- Closes the end of a chain drive's room, so that no fingers reach the sprocket. Datum: the sprocket's axis.
- The room lies between two upright steel walls, 42 mm apart. The inner wall can have M4 threads; it is put on last, sideways.
- Going outward from the axis, the chain reaches 48 mm. Round spacers between the walls begin at 53 mm.
- The sprocket's hub, 60 mm across, starts 2 mm from the inner wall. The chain itself starts 19 mm from that wall.
- Height to close: from a tray's floor, 77 mm below the axis, to the inner wall's top, 129 mm above it. Both walls end 55 mm below the axis, between the tray's sides.
- No load but a hand's push. Chain oil and dust.
- Four a machine, 400 a year.

Only 5 mm lie between chain and spacers, so this has to be thin sheet. In 2 mm steel, set 0.5 mm from the spacers, it leaves 2.5 mm to the running chain.

One bend gives an angle. Its web, 41.5 mm wide, crosses the room and stops 0.5 mm short of the outer wall, so the inner wall can seat with this piece on it. Its flange lies on the inner wall and points toward the sprocket, because the spacers stand on the other side. At 19 mm long it ends 3.5 mm short of the hub.

Two 4.5 mm holes, 72 mm above and below the middle, take button-head M4 screws, well over and under the hub and 15 mm clear of the chain.

The angle is 204 mm high, from 2 mm above the tray's floor to the wall's top. It is laser cut, bent and powder coated against oil and dust.

CAD program (build123d, mm):

```python
"""Guard end. Closes the chain's room at one end, between chain and spacers; its flange (x = 0) lies on the inner wall.

The origin is at the piece's middle height, 52.5 mm outward from the sprocket's axis and 27 mm above it; y points away from the sprocket.
"""

from build123d import *

CLEAR = {3: 3.4, 4: 4.5, 5: 5.5, 6: 6.6, 8: 9, 10: 11}
SPACER_L = 42
GUARD_T = 2
GUARD_L = 627
GUARD_PLAY = 0.5
GUARD_END_H, GUARD_END_FLANGE, GUARD_END_SCREW_Y, GUARD_END_SCREW_Z = 204, 19, 301, 72
X = Vector(1, 0, 0)
Z = Vector(0, 0, 1)
ON_BASE = (Align.CENTER, Align.CENTER, Align.MIN)


def facing(at, z, x=None):
    """The place at a point, with its z axis (and x axis) in the given directions."""
    return Location(Plane(at, z_dir=z, x_dir=x))


def folded(points, thickness, radius=None):
    """The section of sheet with square bends. The metal lies on the left of the line through the points."""
    radius, line = radius or thickness, [Vector(p) for p in points]
    ways = [(b - a).normalized() for a, b in zip(line, line[1:])]
    lefts = [Z.cross(way) * thickness for way in ways]
    back = [line[0] + lefts[0], *(p + a + b for p, a, b in zip(line[1:], lefts, lefts[1:])), line[-1] + lefts[-1]]
    with BuildSketch() as sketch:
        Polygon(*line, *reversed(back), align=None)
        for p, q, a, b in zip(line[1:], back[1:], ways, ways[1:]):
            outer, inner = (p, q) if a.cross(b).Z > 0 else (q, p)
            fillet(sketch.vertices().sort_by_distance(inner)[0], radius)
            fillet(sketch.vertices().sort_by_distance(outer)[0], radius + thickness)
    return sketch.sketch


def bosses(points, way, d, length, mode=Mode.ADD):
    with Locations(*[facing(p, way) for p in points]):
        Cylinder(d / 2, length, align=ON_BASE, mode=mode)


def holes(points, way, d, depth):
    bosses(points, way, d, depth, Mode.SUBTRACT)


with BuildPart() as end:
    extrude(folded([(SPACER_L - GUARD_PLAY, 0), (0, 0), (0, -GUARD_END_FLANGE)], GUARD_T), GUARD_END_H / 2, both=True)
    holes([(0, GUARD_END_SCREW_Y - GUARD_L / 2, z) for z in (-GUARD_END_SCREW_Z, GUARD_END_SCREW_Z)], X, CLEAR[4], GUARD_T)

result = end.part
```
